- Brings one phase of a 15.5 kV bus into an air-filled metering bay, to a fuse and to a stud for a portable earth.
- Datum: the hole farther from the tip of the incoming copper rod's flat. The second rod hole is 40 mm from it, toward the tip. Both take M12. Away from the tip, the flat ends in a step 22 mm from the datum.
- Along the same line follow the fuse clip's M12 bolt at 404 mm and an insulating post at 654 mm. The post's M12 thread also takes the earthing stud.
- Neighbouring phases lie 220 mm away on centres; 160 mm of air must remain between them.
- The earthed end wall is at 971 mm.
- Normal current is under 1 A, but with the earth clamped on it must bear 12.5 kA for 1 s and 32.5 kA peak.
- Outdoor air, filtered. 120 a year.

The phase spacing caps the width: 220 - 160 = 60 mm. I use the full 60 x 10 mm in copper ETP, which is ample for the fault; the normal load hardly counts. Beside a 13.5 mm hole 465 mm² remain, so 12.5 kA is 27 A/mm² for one second, a rise of a few degrees.

At 32.5 kA the bars push each other with about 960 N per metre. Over the 654 mm to the post that bends the bar edgewise by about 50 N·m, or 9 MPa.

The bar is sawn from stock, drilled on its middle line and tin plated. Its long edges have a 2 mm radius. The free end is milled round about the post's hole with a 31 mm radius. This leaves no square corners at the end, and 286 mm of air to the end wall.

The part in build123d (millimetres):

```python
"""Bay bar. From the incoming rod to its post, round which it ends far from the wall.
The origin is on the underside, at the fuse clip's hole; the brief's datum hole is at x = 404 and the post at x = -250"""

from math import atan2, cos, degrees, radians, sin, sqrt
from build123d import *

CUT = Mode.SUBTRACT
CLEAR = {3: 3.4, 4: 4.5, 5: 5.5, 8: 9, 10: 11, 12: 13.5, 16: 18}  # clearance holes
LENGTH = 2030
TANK_L = 1860
END_T = 6
BUS_W = 60
BUS_T = 10
BUS_END_HOLES = (20, 60)
TIE_OUT = 320
TIE_FLAT = 80
TIE_X = TANK_L / 2 + END_T
BAR_EDGE = 2
BAY_PITCH = 1170
BAY_POST_X = -250
BAY_BAR_L = LENGTH + BAY_PITCH - 2 * (TIE_X + TIE_OUT - TIE_FLAT)


def polar(radius, angle, centre=(0, 0)):
    return centre[0] + radius * cos(radians(angle)), centre[1] + radius * sin(radians(angle))


def arm(start, start_r, end, end_r):
    """Two round ends and the tangents between them."""
    run = Vector(end) - Vector(start)
    heading, lean = degrees(atan2(run.Y, run.X)), degrees(atan2(sqrt(run.length**2 - (start_r - end_r) ** 2), start_r - end_r))
    with BuildSketch() as lever:
        with BuildLine():
            heel = ThreePointArc(*(polar(start_r, heading + a, start) for a in (lean, 180, -lean)))
            toe = ThreePointArc(*(polar(end_r, heading + a, end) for a in (-lean, 0, lean)))
            Line(heel @ 1, toe @ 0)
            Line(toe @ 1, heel @ 0)
        make_face()
    return lever.sketch


def flat_bar(length, width, thick, holes, hole):
    """Along x, lying on z = 0, with holes on its middle line."""
    with BuildPart() as bar:
        with BuildSketch():
            Rectangle(length, width)
            with Locations(*((x, 0) for x in holes)):
                Circle(hole / 2, mode=CUT)
        extrude(amount=thick)
    return bar.part


def bus_ends(length):
    return [s * (length / 2 - d) for s in (-1, 1) for d in BUS_END_HOLES]


def rounded_bar(length, holes, end_hole=CLEAR[12]):
    with BuildPart() as bar:
        add(flat_bar(length, BUS_W, BUS_T, holes, CLEAR[12]))
        fillet(bar.edges().filter_by(Axis.X), BAR_EDGE)
        with Locations(*((x, 0) for x in bus_ends(length))):
            Hole(end_hole / 2)
    return bar.part


with BuildPart() as bar:
    add(rounded_bar(BAY_BAR_L, (0, BAY_POST_X)))
    extrude(arm((BAY_POST_X, 0), BUS_W / 2 + 1, (BAY_BAR_L, 0), BUS_W / 2 + 1), amount=2 * BUS_T, both=True, mode=Mode.INTERSECT)

result = bar.part
```
